Both removable wing panels of a 125 kg unmanned aircraft hang on this one member, which crosses the pod.

- Datum: aircraft centreline, at mid-height of the member.
- Each panel's box spar begins 258 mm out and rises outward at 2°. Inside it measures 20.4 x 56.4 mm, with corner radii up to 1 mm, and is free for 900 mm.
- The pod's frame takes it on four M8 bolts, fore and aft, at 45 and 125 mm each side, at mid-height.
- One M8 bolt per panel enters from above, square to the spar, 150 mm beyond the spar's start.
- Ribs are glued round it between 249.5 and 255.5 mm out.
- Bending at 3.8 g: 3,400 N m at the outer frame bolts, 3,100 N m at the spar's start.
- Panels are fitted by hand in the field. Rain and salt air.
- 12 a year.

The spar's bore limits the section to about 20 x 56 mm, so strength must come from the material: 7075-T6, milled all over from plate, because stock thickness varies too much for a sliding fit. It is anodised.

Bending is carried at the top and bottom edges, so the middle is pocketed from both sides, 36 mm high, down to a 5 mm web. That leaves 8,250 mm³, and 3,400 N m gives 412 MPa against a yield of about 500. The metal stays solid for 14 mm on each side of every bolt, and where the ribs are glued.

The 2° rise is cut into the outline. Each end reaches 330 mm into its spar. If the contact forces act about 220 mm apart, they are 3,100 / 0.22 = 14 kN; a shorter reach would raise them in proportion.

Chamfers of 1.5 mm clear the spar's inner corners. The ends taper in height over the last 14 mm, to find the bore. The panel bolts have blind M8 threads.

CAD program (build123d, mm):

```python
"""Wing joiner. A blade with the dihedral in it, and a lead-in at each end. It is milled all over to fit the spars' bore, and its chamfers clear their corners. x runs along the span from the aircraft's centreline, y up from mid-height, z forward from the rear face"""

import math
from collections import namedtuple
from build123d import *

WING_Z = 897
ROOT_X = 260
DIHEDRAL = 2
SPAR_Y, SPAR_Z = 1700, 56
JOINER, JOINER_REACH, JOINER_BOLT_X, LOCK_X = (20, 56), 330, (-125, -45, 45, 125), 150
JOINER_CHAMFER, JOINER_WEB, JOINER_POCKET, JOINER_CORNER, JOINER_LAND = 1.5, 5, 36, 11, 14  # a land is left solid on each side of a bolt and of the root
PITCH = {2: 0.4, 3: 0.5, 4: 0.7, 5: 0.8, 6: 1, 8: 1.25, 12: 1.75}
CLEAR = {3: 3.4, 4: 4.5, 5: 5.5, 6: 6.6, 8: 9, 12: 13}
Z = Vector(0, 0, 1)
ON = (Align.CENTER, Align.CENTER, Align.MIN)


def sin(degrees):
    return math.sin(math.radians(degrees))


def cos(degrees):
    return math.cos(math.radians(degrees))


def tan(degrees):
    return math.tan(math.radians(degrees))


def aim(at, way, across=None):
    """A place whose z points along way."""
    return Plane(Vector(at), x_dir=across, z_dir=way).location


def spot(place, x=0, y=0, z=0):
    """A point of a place, in the frame that holds the place."""
    return (place * Pos(x, y, z)).position


def curve(points):
    return Edge.make_spline([Vector(p) for p in points], parameters=list(range(len(points))))


def closed(*runs):
    """A wire through runs of points: a run of three or more is a curve, and straight lines join the rest."""
    runs = [[Vector(p) for p in run] for run in runs]
    edges = []
    for run, after in zip(runs, runs[1:] + runs[:1]):
        if len(run) > 1:
            edges.append(curve(run) if len(run) > 2 else Edge.make_line(*run))
        if (run[-1] - after[0]).length > 1e-6:
            edges.append(Edge.make_line(run[-1], after[0]))
    return Wire(edges)


def flat(*runs):
    """The face inside closed(), looking up."""
    face = Face(closed(*runs))
    return face if face.normal_at().Z > 0 else -face


def corners(*points):
    return flat(*[[p] for p in points])


Bore = namedtuple("Bore", "at way d depth kind blind", defaults=("drill", False))


def drill(bores):
    for at, way, d, depth, kind, blind in bores:
        core, beyond = (d - PITCH[d], 3 * PITCH[d]) if kind == "tap" else (d, 0)
        with Locations(aim(at, way)):
            Cylinder(d / 2, depth, align=ON, mode=Mode.SUBTRACT)
            if blind:
                Cylinder(core / 2, depth + beyond, align=ON, mode=Mode.SUBTRACT)
        if blind:
            with Locations(aim(at, way) * Pos(0, 0, depth + beyond)):
                Cone(core / 2, 0, 0.3 * core, align=ON, mode=Mode.SUBTRACT)


SPAR = Pos(ROOT_X, SPAR_Y, WING_Z) * Rot(Y=-DIHEDRAL) * Pos(0, 0, SPAR_Z)
JOINER_Z = WING_Z + SPAR_Z


def in_joiner(along, up, side=1):
    """A point of the wing's spar, in the joiner's own outline."""
    at = spot(SPAR, along, 0, up)
    return side * at.X, at.Z - JOINER_Z


JOINER_BORES = [
    *[Bore(Vector(x, 0, JOINER[0]), -Z, CLEAR[8], JOINER[0]) for x in JOINER_BOLT_X],
    *[Bore(Vector(*in_joiner(LOCK_X, JOINER[1] / 2 + 1, side), JOINER[0] / 2), (side * sin(DIHEDRAL), -cos(DIHEDRAL), 0), 8, 17, "tap", True) for side in (1, -1)],
]


def joiner_outline():
    half, kink = JOINER[1] / 2, SPAR.position.X
    turn = half * tan(DIHEDRAL / 2)
    left = [(kink + turn, -half), in_joiner(JOINER_REACH - 14, -half), in_joiner(JOINER_REACH, 4 - half), in_joiner(JOINER_REACH, half - 4), in_joiner(JOINER_REACH - 14, half), (kink - turn, half)]
    return corners(*left, *[(-x, y) for x, y in left[::-1]])


def joiner_pockets():
    """Between the lands at its bolts, at the root and at the wing bolts."""
    inner = [-ROOT_X + JOINER_LAND / 2, *JOINER_BOLT_X, ROOT_X - JOINER_LAND / 2]
    blade = [0, LOCK_X, JOINER_REACH]
    with BuildSketch() as pockets:
        for start, end in zip(inner, inner[1:]):
            with Locations(((start + end) / 2, 0)):
                RectangleRounded(end - start - 2 * JOINER_LAND, JOINER_POCKET, JOINER_CORNER)
        for side in (1, -1):
            for start, end in zip(blade, blade[1:]):
                with Locations(in_joiner((start + end) / 2, 0, side)):
                    RectangleRounded(end - start - 2 * JOINER_LAND, JOINER_POCKET, JOINER_CORNER, side * DIHEDRAL)
    return pockets.sketch


deep = (JOINER[0] - JOINER_WEB) / 2
with BuildPart() as blade:
    extrude(joiner_outline(), JOINER[0], dir=Z)
    chamfer(blade.edges().filter_by(Plane.XY), JOINER_CHAMFER)
    for z in (0, JOINER[0] - deep):
        extrude(Pos(0, 0, z) * joiner_pockets(), deep, dir=Z, mode=Mode.SUBTRACT)
    drill(JOINER_BORES)

result = blade.part
```
